This shaft takes drive from a truck's differential to the cross joint at a steered wheel. Measure from the joint centre.

- Side gear: ANSI B92.1 spline, 35 teeth, 24/48 pitch, 30°, 38.1 mm outside, engaged from 953 to 991 mm; nothing past 1,000 mm.
- Oil seal: 39.67 mm diameter at 880 mm.
- Mud slinger: 42.0 mm bore, gripping from 90.5 to 93.5 mm; slid on from the gear end and needing a stop.
- Two bearing cups, 34.93 mm, pressed in on one axis across the shaft. Their clips bear on flat faces 95.25 mm apart; the cups end 63 mm out.
- The other yoke's ears, 25 mm in radius and reaching 64 mm out, swing 40° each way.

Torque peaks at 4,000 N m: about 40 kN at each cup, and 52 kN at 40°. The joint turns in a 155 mm space. We need 20,000 a year. We can't roll splines, and our lathes are too short for this shaft.

The spline roots decide the steel: 16 × 4,000,000 / (π × 35.6³) = 450 MPa of shear. 42CrMo4, toughened and then induction hardened along shank and spline, carries that with a tough yoke.

The yoke is upset and forged on its own bar, so no weld carries the torque. The dies part through both ears, with 6° of draft. Ears 16.4 mm thick surround bores ground to 34.89 mm, a 0.04 mm press fit on the cups. Scoops in the throat clear the other yoke's ears.

The bar stays at 40 mm, which avoids turning its whole length. The seal land, 850 to 912 mm, is peeled and ground. The spline is hobbed, and its gaps fade into a 36.8 mm neck without an undercut.

The slinger's seat is 42.1 mm, larger than the bar, so the slinger slides freely until the last few millimetres. A 45° cone behind the seat stops it. Centre holes at both ends hold the shaft for grinding.

CAD program (CadQuery, mm):

```python
"""Inner shaft."""

import cadquery as cq
from math import acos, cos, pi, radians, sin, tan

LOCK_UP = 95.25  # 3.75 in between the ears, as for the 1550 joint
EAR_R, EAR_IN, EAR_OUT = 25, LOCK_UP / 2, 64
BORE_D, BORE_MOUTH_D = 34.89, 37.5  # ground in line, 0.04 tight on the cups
FORGED_IN, FORGED_OUT, DRAFT, FORGE_R = 43.5, 67.5, 6, 3.5
CREST_X, CREST_R, BACK_X, BACK_Z = 58, 40, 76, 27
FLASH_X, FLASH_L, FLASH_W, FLASH_PROUD = 10, 61, 7, 0.7
FLAT_X, FLAT_R = 25, 5  # where the inner faces of the ears run out
SCOOP_TILT = 50  # the edges of the scoops are left unblended
SCOOP = [(20, 0), (20, 16.5), (47, 28.5, 20), (110, 28.5), (110, 0)]  # room for the other yoke's ear
TEETH, MODULE, PRESSURE_ANGLE = 35, 25.4 / 24, 30
SPLINE_D, ROOT_D, TOOTH_T = 38.1, 35.6, 1.62  # the tooth is measured on the pitch circle
NECK_D, RAMP_L, RUN_OUT_R, CHAMFER = 36.8, 4, 21, 2  # teeth and gaps fade into the neck
CENTRE_D, CENTRE_DRILL_D, CENTRE_L, CENTRE_ANGLE = 8, 4, 8, 60  # centre holes
INNER_L, INNER_SPLINE_L, BAR_D = 995, 45, 40
INNER_SLOPE, INNER_BACK = 8, [(24, FORGED_OUT, 30), (BACK_X, 28, 8)]
THROAT_X = 47
INNER_THROAT = (THROAT_X, 25), (51, 31)  # place and corner radius at the parting and at the crest
HUB_END, HUB_D = 83, 67
SEAT_X, SEAT_END, SEAT_D, SEAT_CONE, SEAT_R = 88.6, 94, 42.1, 10, 3  # the slinger is pressed home against the cone
LAND_D, LAND_X, LAND_END = 39.67, 850, 912  # for the axle's 1.562 in oil seal


def spline_blank(end, length):
    start = end - length
    return [(start - RAMP_L, NECK_D / 2), (start, SPLINE_D / 2), (end - CHAMFER, SPLINE_D / 2), (end, SPLINE_D / 2 - CHAMFER)]


HUB = [(CREST_X - 8, 0), (CREST_X - 8, 26), (CREST_X, HUB_D / 2, 10), (HUB_END, HUB_D / 2), (HUB_END, 0)]
SEAT = [(SEAT_X - SEAT_CONE, SEAT_D / 2 + SEAT_CONE), (SEAT_X, SEAT_D / 2, SEAT_R), (SEAT_END, SEAT_D / 2), (SEAT_END + 4, BAR_D / 2)]
INNER_END = [(LAND_X - 4, BAR_D / 2), (LAND_X, LAND_D / 2), (LAND_END, LAND_D / 2), (LAND_END + 5, NECK_D / 2),
             *spline_blank(INNER_L, INNER_SPLINE_L)]


def outline(corners):
    """A closed wire through (u, v) corners; a third number rounds that corner."""
    wire = cq.Wire.makePolygon([cq.Vector(*c[:2]) for c in corners], close=True)
    for u, v, radius in (c for c in corners if len(c) == 3):
        corner = min(wire.Vertices(), key=lambda p: (p.Center() - cq.Vector(u, v)).Length)
        wire = wire.fillet2D(radius, [corner])
    return wire


def revolved(corners):
    """The solid that (length, radius) corners sweep about the X axis."""
    return cq.Workplane(obj=outline(corners)).toPending().revolve(360, (0, 0, 0), (1, 0, 0))


def forged_yoke(back, slope, throat, hub):
    """A fork as it leaves the dies, on the round hub of its shaft."""
    crest = EAR_R / cos(radians(slope)) + CREST_X * tan(radians(slope))
    edge = [(-2 * EAR_R, back[0][1]), *back]
    plan = outline([(x, -y, *r) for x, y, *r in edge] + edge[::-1])

    nose = [(EAR_R * cos(radians(a)), EAR_R * sin(radians(a))) for a in (135 + slope / 2, 90 + slope)]
    profile = (
        cq.Workplane("XZ", origin=(0, FORGED_OUT + 1, 0))
        .moveTo(-EAR_R, 0)
        .threePointArc(*nose)
        .lineTo(CREST_X, crest)
        .lineTo(BACK_X + 5, BACK_Z)
        .lineTo(BACK_X + 5, 0)
        .close()
        .extrude(2 * (FORGED_OUT + 1))
        .edges(cq.selectors.NearestToPointSelector((CREST_X, 0, crest)))
        .fillet(CREST_R)
    )
    sections = [
        cq.Sketch()
        .push([(x - 60, 0)])
        .rect(120, 2 * (FORGED_IN + z * tan(radians(DRAFT))))
        .reset()
        .vertices()
        .fillet(corner)
        .reset()
        .moved(cq.Location((0, 0, z)))
        for z, (x, corner) in zip((0, crest), throat)
    ]
    yoke = (
        cq.Workplane(obj=plan)
        .toPending()
        .extrude(crest, taper=DRAFT)
        .intersect(profile)
        .cut(cq.Workplane().placeSketch(*sections).loft(ruled=True))
    )

    crown = [f for f in yoke.faces().vals() if f.normalAt().z > 0.9 or f.Center().x < -10]
    crown_edges = [e for f in crown for e in f.Edges()]
    rim = [e for e in crown_edges if e.Center().z > 1 and sum(e.isSame(other) for other in crown_edges) == 1]
    yoke = yoke.newObject(rim).fillet(FORGE_R)

    flash = (  # the trimmed flash
        cq.Workplane(obj=plan)
        .toPending()
        .offset2D(FLASH_PROUD)
        .extrude(FLASH_W / 2, taper=DRAFT)
        .cut(cq.Workplane(obj=plan).toPending().offset2D(-2).extrude(FLASH_W))
        .intersect(
            cq.Workplane(origin=(FLASH_X + FLASH_L / 2, 0, 0))
            .rect(FLASH_L, 3 * FORGED_OUT)
            .extrude(FLASH_W / 2, taper=DRAFT)
        )
    )
    yoke = yoke.union(flash).mirror("XY", union=True).union(revolved(hub))
    for side in (1, -1):
        yoke = yoke.cut(revolved(SCOOP).rotate((0, 0, 0), (0, 1, 0), side * SCOOP_TILT))
    return yoke


def inner_yoke():
    lean = HUB_D * tan(radians(DRAFT))
    behind = (  # draft on the back of the hub
        cq.Workplane("XZ", origin=(HUB_END - 0.5, HUB_D, 0))
        .polyline([(0, 0), (-lean, HUB_D), (HUB_D, HUB_D), (HUB_D, -HUB_D), (-lean, -HUB_D)])
        .close()
        .extrude(2 * HUB_D)
    )
    return forged_yoke(INNER_BACK, INNER_SLOPE, INNER_THROAT, HUB).cut(behind)


def ear_cuts():
    """What is machined off a yoke: both faces of each ear, and the bores in line."""
    mouth = EAR_OUT - (BORE_MOUTH_D - BORE_D) / 2
    inside = cq.Workplane(origin=(FLAT_X - 60, 0, 0)).box(120, 2 * EAR_IN, 80).edges("|Z").fillet(FLAT_R)
    outside = cq.Workplane().rarray(1, 2 * EAR_OUT + 10, 1, 2).box(120, 10, 80)
    bore = revolved([(0, 0), (0, BORE_D / 2), (mouth, BORE_D / 2), (EAR_OUT + 1, BORE_MOUTH_D / 2 + 1), (EAR_OUT + 1, 0)])
    cuts = inside.union(outside)
    for angle in (90, -90):
        cuts = cuts.union(bore.rotate((0, 0, 0), (0, 0, 1), angle))
    return cuts


def flank(r):
    """Where a gap's involute flank crosses the radius r: along the middle of the gap, and across it."""
    pressure, pitch_d = radians(PRESSURE_ANGLE), MODULE * TEETH
    local = acos(pitch_d / 2 * cos(pressure) / r)
    half = pi / TEETH - TOOTH_T / pitch_d - tan(pressure) + pressure + tan(local) - local
    return r * cos(half), r * sin(half)


def spline_gaps(end, length):
    """The gaps between the teeth, and their run-outs."""
    root, middle, tip = (flank(d / 2) for d in (ROOT_D, MODULE * TEETH, SPLINE_D + 1))
    section = (
        cq.Workplane("YZ", origin=(end - length, 0, 0))
        .moveTo(*root)
        .threePointArc(middle, tip)
        .lineTo(tip[0], -tip[1])
        .threePointArc((middle[0], -middle[1]), (root[0], -root[1]))
        .close()
    )
    gap = section.extrude(length + 1)
    pivot = ROOT_D / 2 + RUN_OUT_R
    gap = gap.union(section.toPending().revolve(25, (pivot, 0, 0), (pivot, -1, 0)))
    return cq.Compound.makeCompound(
        [gap.rotate((0, 0, 0), (1, 0, 0), 360 / TEETH * k).val() for k in range(TEETH)]
    )


shaft = (
    inner_yoke()
    .cut(ear_cuts())
    .union(revolved([(SEAT_X - SEAT_CONE, 0), *SEAT, *INNER_END, (INNER_L, 0)]))
    .cut(spline_gaps(INNER_L, INNER_SPLINE_L))
)
for plane, x in (("YZ", INNER_L), ("ZY", THROAT_X)):
    shaft = (
        shaft.copyWorkplane(cq.Workplane(plane, origin=(x, 0, 0)))
        .pushPoints([(0, 0)])
        .cskHole(CENTRE_DRILL_D, CENTRE_D, CENTRE_ANGLE, depth=CENTRE_L)
    )

result = shaft
```
